Two spur gears on the left of a robot's wrist need a closed grease case, which also carries that side of the tilting wrist on a fixed journal. With y measured along the tilt axis, the gears have tip diameters of 112 mm on that axis and 76 mm on a shaft 90 mm in front, and run from y = 91 to 103; their end screws reach 110. The case is held on the tilting body at y = 74, round the front shaft. On the journal it brings a bearing of 72 mm outside diameter at y = 74 to 86, which bears up to 5 kN, and a 72 mm lip seal at 66 to 74. Fixed screw heads reach y = 64.5. The front shaft's own bearing, 47 mm across, stands 3 mm out of the body. 500 cases a year are wanted.

The gears set the outline: two circles joined by tangents. The hollow has radii of 58 and 40 mm, 2 mm more than the gears, and 10 mm of wall stands round it for the cover's M4 screws. The rim at y = 111 clears the end screws by 1 mm.

It is milled from 6061-T6 plate, which needs no pattern and leaves dense walls that hold grease. The floor is 14 mm thick, so four M6 heads sink into it below the gears.

A boss of 84 mm reaches back to y = 66, 1.5 mm from the fixed screw heads. One bore through it takes both seal and bearing. It is 0.02 mm tighter than nominal, because aluminium grows more than steel when warm.

Round the front bearing the recess is 47.4 mm, loose on purpose. If both bearings located the case they would fight over its position; this way the journal alone centres it.

Screws alone would let the joint to the body slip. Across the line of the two shafts, 5 kN on the journal has a lever of 90 mm and turns the case with 450 N m. The four M6 screws, 32 mm from the front shaft, hold only 190 N m at 10 kN each and a friction of 0.15. So two hardened 6 mm dowels, 29 mm above and below the front shaft, lock the case to the body. Their holes are reamed through the floor and 12 mm into the body once the journal has centred the case, with the bearings covered against chips; the body's designer is asked to keep solid metal there, 15 mm deep. Even without friction each dowel then takes 8.2 kN, which is 113 MPa on the body's aluminium.

CAD program (CadQuery, mm):

```python
"""Side case; z runs along the tilt axis, as y does in the brief, and x points to the front shaft."""

import math
import cadquery as cq


def polar(r, angle):
    return (r * math.cos(math.radians(angle)), r * math.sin(math.radians(angle)))


def corners(a, b, x=0, y=0):
    return tuple((x + i * a, y + j * b) for i, j in ((-1, -1), (1, -1), (1, 1), (-1, 1)))


SEAT_LEAD = 1
LEAD_SLOPE = math.tan(math.radians(30))
END_PLAY = 0.2  # of an outer ring that slides between two shoulders
ALLOY_TIGHT = 0.02  # N7 seats in aluminium, which grows more when warm
M4_PITCH, M4_DRILL = 0.7, 3.3
M6_CLEARANCE, M6_COUNTERBORE = 6.6, 11
SEAL_BOSS_Y, SEAL_BOSS_D = 66, 84
SIDE_MODULE, SIDE_GEAR_TEETH, SIDE_PINION_TEETH = 2, 54, 36
SIDE_SHAFT_X = SIDE_MODULE * (SIDE_GEAR_TEETH + SIDE_PINION_TEETH) / 2
SIDE_CASE_Y = 74
SIDE_FLOOR_Y = 88
SIDE_COVER_Y = 111
SIDE_COVER_T = 6.35
SIDE_CASE_R, SIDE_ROOM_R = (68, 50), (58, 40)
SIDE_CASE_BOLTS = corners(19, 26, SIDE_SHAFT_X)
SIDE_CASE_GRIP = 7
SIDE_CASE_DOWELS = ((SIDE_SHAFT_X, 29), (SIDE_SHAFT_X, -29))  # reamed together with the body, once the journal has centred the case
SIDE_COVER_BOLTS = tuple(polar(63, a) for a in (75, 127, 180, 233, 285)) + tuple((SIDE_SHAFT_X + x, y) for x, y in (polar(45, a) for a in (-85, 0, 85)))
SIDE_COVER_BOLT_LENGTH = 12


def oval(r0, r1, distance, z0, z1):
    """Two circles along x, joined by their tangents, extruded from z0 to z1."""
    angle = math.degrees(math.acos((r0 - r1) / distance))
    (a, b), (c, d) = polar(r0, angle), polar(r1, angle)
    return (
        cq.Workplane("XY", origin=(0, 0, z0))
        .moveTo(a, b)
        .threePointArc((-r0, 0), (a, -b))
        .lineTo(distance + c, -d)
        .threePointArc((distance + r1, 0), (distance + c, d))
        .close()
        .extrude(z1 - z0)
    )


def stepped_bore(x, z, d, depth, core):
    """A seat with a lead chamfer, open at z, and the core hole on through the floor."""
    r, top = d / 2, SIDE_FLOOR_Y + 1
    return (
        cq.Workplane("XZ", origin=(x, 0, 0))
        .polyline([
            (0, z), (r + SEAT_LEAD * LEAD_SLOPE, z), (r, z + SEAT_LEAD),
            (r, z + depth), (core / 2, z + depth), (core / 2, top), (0, top),
        ])
        .close()
        .revolve(360, (0, 0), (0, 1))
    )


# Case, seal boss and room
part = (
    oval(*SIDE_CASE_R, SIDE_SHAFT_X, SIDE_CASE_Y, SIDE_COVER_Y)
    .union(
        cq.Workplane("XY", origin=(0, 0, SEAL_BOSS_Y))
        .circle(SEAL_BOSS_D / 2)
        .extrude(SIDE_FLOOR_Y - SEAL_BOSS_Y)
    )
    .cut(oval(*SIDE_ROOM_R, SIDE_SHAFT_X, SIDE_FLOOR_Y, SIDE_COVER_Y))
)

# Seats, bored from the back
part = part.cut(stepped_bore(0, SEAL_BOSS_Y, 72 - ALLOY_TIGHT, 20, 66))
part = part.cut(stepped_bore(SIDE_SHAFT_X, SIDE_CASE_Y, 47.4, 3 + END_PLAY / 2, 41))  # clear of the ring: the journal alone centres the case

# Tapped holes for the cover
thread = math.ceil(SIDE_COVER_BOLT_LENGTH - SIDE_COVER_T + 1.6 * M4_PITCH)
part = (
    part.copyWorkplane(cq.Workplane("XY", origin=(0, 0, SIDE_COVER_Y)))
    .pushPoints(SIDE_COVER_BOLTS)
    .cboreHole(M4_DRILL, 4, thread, thread + 2 * M4_PITCH)
)

# Clearance holes with sunk heads, and dowel holes, through the floor
floor = cq.Workplane("XY", origin=(0, 0, SIDE_FLOOR_Y))
part = (
    part.copyWorkplane(floor)
    .pushPoints(SIDE_CASE_BOLTS)
    .cboreHole(M6_CLEARANCE, M6_COUNTERBORE, SIDE_FLOOR_Y - SIDE_CASE_Y - SIDE_CASE_GRIP)
)
part = (
    part.copyWorkplane(floor)
    .pushPoints(SIDE_CASE_DOWELS)
    .hole(6, SIDE_FLOOR_Y - SIDE_CASE_Y + 1)
)

result = part
```
